- Magnetic ring of a choke that slows the rise of current when a thyristor fires. The choke carries 63 A at 50 Hz all the time, with steep edges at each switching.
- Seven turns of solid copper wire, 5 mm over its covering, are threaded through it.
- The wire may not bend tighter than an inside radius of two diameters. Tape therefore pads the ring to a round section 21 mm across, centred on a circle of 43 mm diameter. At least 1 mm of tape must lie over every edge of the ring.
- Two plastic holders bear on the padding, not on the ring itself.
- Fan-driven air from a 40 °C room.
- 3,000 a year.

The core must not saturate at full load, or it would no longer slow anything. The field at the current's peak is 7 x 63 x √2 / 0.135 m = 4.6 kA/m, far beyond what an ungapped ferrite stands. Pressed iron powder has its air gap spread through the whole ring, so it keeps part of its inductance there, and its insulated grains limit eddy currents at the steep edges.

The ring is 52 mm outside, 34 mm inside and 18 mm high, a section of 9 x 18 mm inside the 21 mm round that the wire needs. The edges have a 2 mm radius. That puts them 9.4 mm from the section's centre, with 1.1 mm of tape over them; sharp corners would leave only 0.4 mm.

A plain ring without undercuts is pressed in one stroke along its axis and then baked. An epoxy coat insulates the conductive surface beneath the tape.

CAD program (CadQuery, mm):

```python
"""Choke core."""

import cadquery as cq

CHOKE_CORE = (17, 26, 18, 2)

inside, outside, height, edge = CHOKE_CORE

result = (
    cq.Workplane("XY")
    .circle(outside)
    .circle(inside)
    .extrude(height / 2, both=True)
    .faces("|Z")
    .edges()
    .fillet(edge)
)
```
